Behind a servo motor's stator, one part must hold the floating bearing, the encoder, its cover and two cable boxes. From the stack's rear face and the axis: four M4 bolts pass on a 70 mm circle at 45 degrees, and two 3 mm dowels sit on a 72 mm circle, left and right; a 26 x 8 mm bearing lies from 12 to 20 mm with a 1.4 mm wave washer behind it and takes 140 N; the encoder's support centres on 46 mm at 24 mm, with two M3 screws on a 59 mm circle; the cover's flange seats at 28.6 mm, with four M3 screws on an 88 mm circle, 35 degrees from the horizontal. The boxes, 33 x 22 mm, stand 41.5 mm above the axis, centred at 10.5 and 42.5 mm and 4 mm left of the axis as seen from the shaft. Three M2.5 screws hold each, and wires pass down under both. Under the front box, an M3 screw earths the bracket. Annual need is 10,000, and the whole motor may weigh 2.4 kg at most.

So many faces in one light part call for a die casting, in A380, milled and bored from three sides. A 3 mm end wall carries the bearing's hub, and a shelf runs back to 53.5 mm so that both boxes stand on one milled strip. A notch under the front box and a slot under the rear one let the wires down.

The bearing seat is 21.4 mm deep from the stack's face, which leaves the washer its 1.4 mm. A 12 mm hole is bored in line with the seat and serves as the datum for the encoder's 46 mm spigot, which is cut from the other side. Four ears carry the cover's screws. On each, a stop 1.6 mm high sets where the cover lands, so its gasket can't be over-squeezed. The bolt heads sink into counterbores, clear of the cover.

CAD program (build123d, mm):

```python
"""Rear bracket. The axis runs along y: y = 0 is the stack's rear face, the encoder lies towards +y, and z points up.
REAR_BEARING_Y and BOX_Y count from the motor's front flange face instead, which lies REAR_Y = 64 ahead of the stack's rear face."""

import functools
import math
from build123d import *

FLATS = 80  # flange and body, over the flats
BODY_D = 83
TOP_W = 51  # raised flat on top
TOP_EDGE_R = 1.2
FLUTE_R = 5
FLUTE_CIRCLE = 89
DRAFT = 1  # outside of the castings, degrees
CORE_DRAFT = 2
STOCK = 0.5  # on machined faces of the castings
WALL = 3  # of both brackets, at the mouth
ROOM_CORNER = 2
ROOT_R = 0.8  # where walls and bosses meet a floor
FLANGE_D = 90.5
FRONT_L = 29
LEAD_IN = 0.5
REAR_BEARING = (10, 26, 8, 15.1)  # 6000, floating
REAR_BEARING_Y = 76
SEAT_FIT = 0.01  # H7
WAVE_WASHER = (21.4, 25.6, 0.3, 1.4)  # bore, outside, sheet, fitted height (3.2 free, 40 N)
SHEET = 0.5
SHEETS = 70
STACK_L = SHEET * SHEETS  # stacked to height within 0.25, with a sheet more or less
SLOTS = 12
HALF_PITCH = 180 / SLOTS
TOOTH_ANGLES = [HALF_PITCH * (2 * k + 1) for k in range(SLOTS)]
FLUTE_ANGLES = [a for a in TOOTH_ANGLES if abs(a - 90) > HALF_PITCH]
TIE_CIRCLE = 70
TIE_ANGLES = (45, 135, 225, 315)
TIE_HOLE = 4.5
TIE_BOSS_R = 3.8
DOWEL_CIRCLE = 72
DOWEL_ANGLES = (0, 180)
DOWEL = (3, 10)
DOWEL_HOLE = DOWEL[0] - 0.03  # reamed tight
DOWEL_DEPTH = 7
DOWEL_BOSS_R = 3.3
PHASE_AT = (-8, -24.5)  # middle pin of the power wires' socket, on a board behind the stator: sideways from the axis, and 24.5 above it, as the board's y points down
REAR_Y = FRONT_L + STACK_L
REAR_L = 27
FLUTE_L = 20.5
EAR_CIRCLE = 88
EAR_ANGLES = (35, 145, 215, 325)
EAR_R = 4.8
EAR_BLEND = 3
EAR_THREAD = (3, 2.5, 9.5, 11)  # through
EAR_STOP = (5, 1.6)  # the cap seats on these, which sets its gasket's squeeze at 20%
EAR_CHAMFER = 0.3
SHELF_END = 53.5
SHELF_END_R = 0.6
SHELF_R = 39
SHELF_LOW = 31.3
SHELF_DIMPLE = (-21.5, 37, 2.6, 0.6)  # in its end face: sideways, up, diameter, depth
DECK_X = (-22.5, 14)  # raised strip under the boxes
DECK_Z = 41.5
WAY_X = (-12, 4)  # slot for the encoder's wires
NOTCH_X = (PHASE_AT[0] - 5.8, PHASE_AT[0] + 5.8)  # over the phase socket
NOTCH_L = 19
SLOT_Y = 31.5
END_WALL = (21, 24)
REAR_HUB_R = 16.5
REAR_SEAT_Y = REAR_BEARING_Y - REAR_Y - 1
REAR_SEAT_FLOOR = REAR_BEARING_Y - REAR_Y + REAR_BEARING[2] + WAVE_WASHER[3]
REAR_HOLE_D = 12  # bored in line with the seat, as the datum for the spigot
RIM_BORE = 71
SPIGOT = (46, 1.5)  # centres the encoder
TIE_SEAT = (7.5, 22.5)  # counterbore, and where its floor lies
EARTH_AT = (1.4, 4.4)  # on the deck, under the front box
BOSS_Y = 18
M3_BOSS_D = 7.4
FOOT_CIRCLE = 59
BOX_Y = (74.5, 106.5)
BOX_SCREWS = [(8.5, -7.5), (8.5, 7.5), (-17.5, 0)]


def tan(degrees):
    return math.tan(math.radians(degrees))


def polar(radius, degrees):
    return radius * math.cos(math.radians(degrees)), radius * math.sin(math.radians(degrees))


def on_circle(diameter, angles):
    return [polar(diameter / 2, a) for a in angles]


def across(y):
    """The plane across the axis at y, as seen from the shaft: a positive extrusion runs forward."""
    return Plane.XZ.offset(-y)


def half_section(points, plane=Plane.XY):
    """An outline to revolve. A point is (radius, height), or (radius, height, corner radius)."""
    with BuildSketch() as section:
        with BuildLine():
            Polyline([p[:2] for p in points], close=True)
        make_face()
        for p in points:
            if len(p) > 2:
                fillet(section.vertices().sort_by_distance((*p[:2], 0))[0], p[2])
    return plane * section.sketch


def drilled(d, depth):
    """Half section of a drilled hole that runs down from the origin."""
    return [(0, 0), (d / 2, 0), (d / 2, -depth), (0, -depth - d / 2 / tan(70))]


def hole_tool(points):
    with BuildPart() as tool:
        revolve(half_section(points, Plane.XZ), Axis.Z)
    return tool.part


def tapped_hole(d, core, thread, depth, chamfer=0.2):
    return hole_tool([(0, 0), (d / 2 + chamfer, 0), (d / 2, -chamfer), (d / 2, -thread), (core / 2, -thread), *drilled(core, depth)[2:]])


def facing_back(y):
    """The plane across the axis at y whose holes run forward. Patterns on it are upside down."""
    return Plane((0, y, 0), x_dir=(1, 0, 0), z_dir=(0, 1, 0))


def top_flat(inset=0, low=0):
    """Section of the raised flat, from low upward."""
    with BuildSketch() as flat:
        add(strip((inset - TOP_W / 2, TOP_W / 2 - inset), low, FLATS / 2 - inset))
        if inset < TOP_EDGE_R:
            fillet(flat.vertices().group_by(Axis.Y)[-1], TOP_EDGE_R - inset)
    return flat.sketch


def body_outline(inset=0):
    """The fluted section that brackets and stack share."""
    with BuildSketch() as outline:
        Circle(BODY_D / 2 - inset)
        Rectangle(FLATS - 2 * inset, FLATS - 2 * inset, mode=Mode.INTERSECT)
        add(top_flat(inset))
        with Locations(*on_circle(FLUTE_CIRCLE, FLUTE_ANGLES)):
            Circle(FLUTE_R + inset, mode=Mode.SUBTRACT)
    return outline.sketch


def eared_outline(inset=0):
    """The rear bracket's rim with its four ears."""
    with BuildSketch() as outline:
        Circle(BODY_D / 2 - inset)
        Rectangle(FLATS - 2 * inset, FLATS - 2 * inset, mode=Mode.INTERSECT)
        for angle in EAR_ANGLES:
            with Locations(polar(EAR_CIRCLE / 2 - EAR_R, angle)):
                SlotCenterToCenter(2 * EAR_R, 2 * (EAR_R - inset), rotation=angle)
        corners = outline.vertices().filter_by(lambda v: abs(math.hypot(v.X, v.Y) - BODY_D / 2 + inset) < 0.01 and max(abs(v.X), abs(v.Y)) < FLATS / 2 - 1)
        fillet(corners, EAR_BLEND + inset)
    return outline.sketch


def rib(start, end, width):
    """The footprint of a rib or boss with round ends."""
    with BuildSketch() as footprint:
        middle = ((start[0] + end[0]) / 2, (start[1] + end[1]) / 2)
        SlotCenterPoint(middle, end, width)
    return footprint.sketch


def disc(at, radius):
    with BuildSketch() as footprint:
        with Locations(at):
            Circle(radius)
    return footprint.sketch


def strip(span, low, high):
    with BuildSketch() as footprint:
        with Locations((span[0], low)):
            Rectangle(span[1] - span[0], high - low, align=Align.MIN)
    return footprint.sketch


def room_outline():
    """Mouth of a bracket's hollow: an even wall, with bosses for tie bolts and dowels."""
    with BuildSketch() as outline:
        add(body_outline(WALL))
        with Locations(*on_circle(TIE_CIRCLE, TIE_ANGLES)):
            Circle(TIE_BOSS_R, mode=Mode.SUBTRACT)
        with Locations(*on_circle(DOWEL_CIRCLE, DOWEL_ANGLES)):
            Circle(DOWEL_BOSS_R, mode=Mode.SUBTRACT)
        offset(amount=-ROOM_CORNER)
        offset(amount=ROOM_CORNER)
    return outline.sketch


def edges_at(part, y):
    return part.edges().filter_by(lambda edge: all(abs((edge @ t).Y - y) < 0.001 for t in (0, 0.5, 1)))


def dowel_hole():
    return tapped_hole(DOWEL_HOLE, DOWEL[0] - 0.2, DOWEL_DEPTH - 1, DOWEL_DEPTH, chamfer=0.3)


@functools.cache
def rear_room():
    """What the die's core leaves hollow in the rear bracket, with the notch for the power wires."""
    mouth, top, lean, wall = -STOCK, REAR_SEAT_Y - STOCK, tan(CORE_DRAFT), END_WALL[0]
    seat, floor = REAR_BEARING[1] / 2 - 0.4, REAR_SEAT_FLOOR - STOCK
    bosses = [(disc((0, 0), REAR_HUB_R + (wall - top) * lean), top)]
    bosses += [(rib(polar(FOOT_CIRCLE / 2, angle), polar(DOWEL_CIRCLE / 2, angle), M3_BOSS_D), BOSS_Y) for angle in DOWEL_ANGLES]
    with BuildPart() as room:
        extrude(across(mouth) * room_outline(), amount=mouth - wall, taper=CORE_DRAFT)
        for footprint, height in bosses:
            extrude(across(wall) * footprint, amount=wall - height, taper=CORE_DRAFT, mode=Mode.SUBTRACT)
        fillet(edges_at(room.part, wall), ROOT_R)
        revolve(half_section([(0, floor), (seat - (floor - top) * lean, floor, 1), (seat, top), (0, top)]), Axis.Y)
        extrude(across(mouth) * strip((NOTCH_X[0] - 0.6, NOTCH_X[1] + 0.6), SHELF_LOW, DECK_Z + 5), amount=mouth - NOTCH_L, taper=CORE_DRAFT)
    return room.part


@functools.cache
def rear_casting():
    """The rear bracket as it leaves the die, which parts where the flutes end."""
    thinner = (REAR_L - FLUTE_L) * tan(DRAFT)
    deck = across(FLUTE_L) * strip(DECK_X, FLATS / 2 - WALL, DECK_Z + 0.8)
    floor, spigot = END_WALL[1], END_WALL[1] + SPIGOT[1]
    with BuildPart() as casting:
        extrude(across(FLUTE_L) * body_outline(), amount=FLUTE_L + STOCK, taper=DRAFT)
        extrude(across(FLUTE_L) * eared_outline(), amount=FLUTE_L - REAR_L, taper=DRAFT)
        with BuildPart(mode=Mode.PRIVATE) as shelf:
            extrude(across(FLUTE_L) * top_flat(low=SHELF_LOW - thinner), amount=FLUTE_L - SHELF_END, taper=DRAFT)
            fillet(edges_at(shelf.part, SHELF_END).filter_by(lambda edge: edge.center().Z > SHELF_LOW + 1), SHELF_END_R)
        add(shelf.part)
        with BuildSketch(across(REAR_L)):
            with Locations(*on_circle(EAR_CIRCLE, EAR_ANGLES)):
                Circle(EAR_STOP[0] / 2)
        extrude(amount=-EAR_STOP[1], taper=CORE_DRAFT)
        extrude(deck, amount=FLUTE_L + STOCK, taper=DRAFT)
        extrude(deck, amount=FLUTE_L - SHELF_END, taper=DRAFT)
        extrude(across(SHELF_END) * disc(SHELF_DIMPLE[:2], SHELF_DIMPLE[2] / 2), amount=SHELF_DIMPLE[3], taper=30, mode=Mode.SUBTRACT)
        # Recess for the encoder, and the shelf's hollow underside
        revolve(half_section([(0, spigot), (SPIGOT[0] / 2 + 0.3, spigot), (SPIGOT[0] / 2 + 0.5, floor + 0.3), (RIM_BORE / 2 - 0.3, floor + 0.3, 0.8), (RIM_BORE / 2, REAR_L), (SHELF_R, REAR_L),
                              (SHELF_R + (SHELF_END - REAR_L) * tan(DRAFT), SHELF_END), (0, SHELF_END)]), Axis.Y, mode=Mode.SUBTRACT)
        extrude(across(SHELF_END) * strip((WAY_X[0] - 0.6, WAY_X[1] + 0.6), SHELF_LOW, DECK_Z + 5), amount=SHELF_END - SLOT_Y, taper=1.4, mode=Mode.SUBTRACT)
        add(rear_room(), mode=Mode.SUBTRACT)
    return casting.part


REAR_SEAT_R = (REAR_BEARING[1] + SEAT_FIT) / 2
FOOT_FACE_R = RIM_BORE / 2 - 1.2
DECK_HOLES = [(x, y - REAR_Y + dy) for y in BOX_Y for x, dy in BOX_SCREWS]

far, floor = FLANGE_D / 2 + 5, END_WALL[1]
with BuildPart() as bracket:
    add(rear_casting())
    bored = [(0, -5), (far, -5), (far, 0), (REAR_HUB_R + 1, 0), (REAR_HUB_R + 1, REAR_SEAT_Y), (REAR_SEAT_R + LEAD_IN, REAR_SEAT_Y), (REAR_SEAT_R, REAR_SEAT_Y + LEAD_IN),
             (REAR_SEAT_R, REAR_SEAT_FLOOR), (REAR_HOLE_D / 2, REAR_SEAT_FLOOR), (REAR_HOLE_D / 2, REAR_L), (0, REAR_L)]
    revolve(half_section(bored), Axis.Y, mode=Mode.SUBTRACT)
    revolve(half_section([(SPIGOT[0] / 2, floor), (FOOT_FACE_R, floor), (FOOT_FACE_R, REAR_L), (SPIGOT[0] / 2, REAR_L)]), Axis.Y, mode=Mode.SUBTRACT)
    extrude(Plane.XY.offset(DECK_Z) * strip((-TOP_W / 2, TOP_W / 2), -1, SHELF_END + 1), amount=2, mode=Mode.SUBTRACT)
    with Locations(across(0)), Locations(*on_circle(DOWEL_CIRCLE, DOWEL_ANGLES)):
        add(dowel_hole(), mode=Mode.SUBTRACT)
    with Locations(facing_back(REAR_L)):
        with Locations(*on_circle(TIE_CIRCLE, TIE_ANGLES)):
            CounterBoreHole(TIE_HOLE / 2, TIE_SEAT[0] / 2, REAR_L - TIE_SEAT[1], REAR_L + 1)
    with Locations(across(FLUTE_L)), Locations(*on_circle(EAR_CIRCLE, EAR_ANGLES)):
        add(tapped_hole(*EAR_THREAD, chamfer=EAR_CHAMFER), mode=Mode.SUBTRACT)
    with Locations(across(BOSS_Y)), Locations(*on_circle(FOOT_CIRCLE, DOWEL_ANGLES)):
        Cylinder(3 / 2, REAR_L - BOSS_Y, align=(Align.CENTER, Align.CENTER, Align.MAX), mode=Mode.SUBTRACT)  # M3
    with Locations(*[(x, y, DECK_Z) for x, y in DECK_HOLES]):
        Cylinder(2.5 / 2, DECK_Z - SHELF_LOW + 1, align=(Align.CENTER, Align.CENTER, Align.MAX), mode=Mode.SUBTRACT)  # M2.5
    with Locations((*EARTH_AT, DECK_Z)):
        Cylinder(3 / 2, DECK_Z - SHELF_LOW + 1, align=(Align.CENTER, Align.CENTER, Align.MAX), mode=Mode.SUBTRACT)  # M3

result = bracket.part
```
